We need the input shaft for a robot's wrist reducer, turning at up to 2,500 rpm with 2.4 Nm at peak and a belt pull of about 150 N. From its inner end, a 10 × 19 × 5 bearing sits at 0 to 5 mm, the reducer's 10 mm bore wave generator at 20 to 42, a second such bearing at 42 to 47, a 10 mm lip seal at 48 to 51 and a 16 mm wide pulley, also bored 10 mm, at 52 to 68, with its belt's middle at 61. Generator and pulley each have a 3 mm keyway and, opposite it, an M4 set screw; both bearings are pressed on at the bench, and a cap is screwed to the outer end. The reducer side runs in grease; 100 shafts a year.

The bores around it set the diameter at 10 mm, so the question is whether that is strong enough in C45. The belt acts 16.5 mm beyond the middle of the outer bearing: 150 × 16.5 = 2,475 Nmm, or 25 MPa. The peak torque gives about 22 MPa on the 8.2 mm left under a key seat. Both are low.

I turn it 68 mm long. The bearing seats are 10.01 mm for a press fit, and the end under the pulley is 10.00 mm.

Between 5 and 20 mm the shaft grows to 12.5 mm. One shoulder stops the inner bearing, touching only its inner ring; the other stops the wave generator, which the outer bearing then traps. The pulley has no shoulder: its set screw holds it along the shaft.

Two milled key seats, 12 mm long and 1.8 mm deep, lie at the middle of generator and pulley. An M4 thread 9 mm deep takes the cap's screw.

The part in build123d (millimetres):

```python
"""Bend shaft, the wrist reducer's input. Its inner end, the brief's 0 mm, lies at z = 28, and z runs toward the pulley."""

import math
from build123d import *

def polar(radius, angle, centre=(0, 0)):
    return centre[0] + radius * math.cos(math.radians(angle)), centre[1] + radius * math.sin(math.radians(angle))


TIGHT = 0.01
LEAD_IN = 0.5
PITCH = {3: 0.5, 4: 0.7, 5: 0.8, 6: 1, 8: 1.25, 10: 1.5, 12: 1.75}  # ISO 261
SMALL_KEY, SMALL_KEY_LENGTH, SMALL_KEY_DEPTH = 3, 12, {10: 1.8, 15: 1.2, 20: 1.2}  # DIN 6885 for a 10 shaft; the depths for 15 and 20 are not used here
SMALL_PULLEY_WIDTH = 16
SHAFT_D = 10
SIDE_PULLEY = 80
BEND_FLEXSPLINE = 33
SIDE = Rot(90, 0, 0)
FLIP = Rot(180, 0, 0)
FROM_TOP = (Align.CENTER, Align.CENTER, Align.MAX)


def around(circles, grow=0):
    """The outline that runs anticlockwise round circles (x, y, r); a negative r is a hollow, 0 a sharp corner."""
    circles = [(x, y, r + grow) for x, y, r in circles]
    pairs = list(zip(circles, circles[1:] + circles[:1]))
    normals = [math.degrees(math.atan2(b[1] - a[1], b[0] - a[0]) - math.acos((a[2] - b[2]) / math.dist(a[:2], b[:2]))) for a, b in pairs]
    with BuildSketch() as sketch:
        with BuildLine():
            for (a, b), before, after in zip(pairs, normals[-1:] + normals, normals):
                if a[2]:
                    sweep_angle = (after - before) % 360 - 360 * (a[2] < 0)
                    ThreePointArc(*[polar(a[2], before + sweep_angle * k / 2, a) for k in range(3)])
                Line(polar(a[2], after, a), polar(b[2], after, b))
        make_face()
    return sketch.sketch


def top(z):
    return Plane.XY.offset(z), 1


def ahead(x):
    return Plane.YZ.offset(x), 1


def behind(x):
    return Plane.YZ.offset(x), -1


def mouths(side, points):
    plane, out = side
    return [plane.location * Pos(*p) * (FLIP if out < 0 else Pos()) for p in points]


features = []  # the feature tree of the pieces built so far
CENTRE = [(0, 0)]


def note(kind, **sizes):
    features.append(dict(kind=kind, **sizes))


def turned(profile, edge=LEAD_IN, at=Pos(), mode=Mode.ADD):
    """Revolves (diameter, z) corners, listed anticlockwise; square outside corners get a lead-in chamfer."""
    points, outline = [Vector(d / 2, z) for d, z in profile], []
    for before, here, after in zip(points[-1:] + points, points, points[1:] + points[:1]):
        a, b = before - here, after - here
        size = min(edge, a.length / 2.5, b.length / 2.5)
        square = here.X and size and min(a.length, b.length) > 0.9 and abs(a.dot(b)) < 1e-9 and b.cross(a).Z > 0
        outline += [here + a.normalized() * size, here + b.normalized() * size] if square else [here]
    with BuildSketch(Plane(at * SIDE)) as section:
        Polygon(*outline, align=None)
    revolve(section.sketch, Axis.Z.located(at), mode=mode)
    note("turned", outline=[(p.X, p.Y) for p in outline])


def sink(places, d, depth):
    with Locations(*places):
        Cylinder(d / 2, depth, align=FROM_TOP, mode=Mode.SUBTRACT)


def tapped(side, points, m, depth, through=False, run_out=3):
    """A blind hole is drilled run_out pitches deeper than its thread."""
    sink(mouths(side, points), m, depth)
    if not through:
        sink(mouths(side, points), round(m - PITCH[m] + 0.01, 1), depth + run_out * PITCH[m])
    note("hole", places=mouths(side, points), d=m, depth=depth, through=through, tap=m, run_out=run_out)


def slotted(side, start, end, width, depth, count=1):
    """A round-ended slot, or count of them round the face's origin."""
    plane, out = side
    with BuildSketch(plane) as sketch:
        with PolarLocations(0, count):
            add(around([(*start, width / 2), (*end, width / 2)]))
    extrude(sketch.sketch, depth, dir=plane.z_dir * -out, mode=Mode.SUBTRACT)
    note("slot", places=mouths(side, [start, end]), d=width, depth=depth, count=count)


def small_key_seat(d, z, side=1):
    run = (SMALL_KEY_LENGTH - SMALL_KEY) / 2
    face = ahead(d / 2 + 0.5) if side > 0 else behind(-d / 2 - 0.5)
    slotted(face, (0, z - run), (0, z + run), SMALL_KEY, SMALL_KEY_DEPTH[d] + 0.5)


SHAFT_END, PULLEY_KEY, BEND_GENERATOR_KEY = SIDE_PULLEY + SMALL_PULLEY_WIDTH, SIDE_PULLEY + SMALL_PULLEY_WIDTH / 2, 59

d = SHAFT_D + TIGHT
with BuildPart() as part:
    turned([(0, 28), (d, 28), (d, BEND_FLEXSPLINE), (12.5, BEND_FLEXSPLINE), (12.5, 48), (d, 48), (d, SIDE_PULLEY - 1), (SHAFT_D, SIDE_PULLEY),
            (SHAFT_D, SHAFT_END), (0, SHAFT_END)])
    small_key_seat(SHAFT_D, BEND_GENERATOR_KEY)
    small_key_seat(SHAFT_D, PULLEY_KEY)
    tapped(top(SHAFT_END), CENTRE, 4, 9)

result = part.part
```
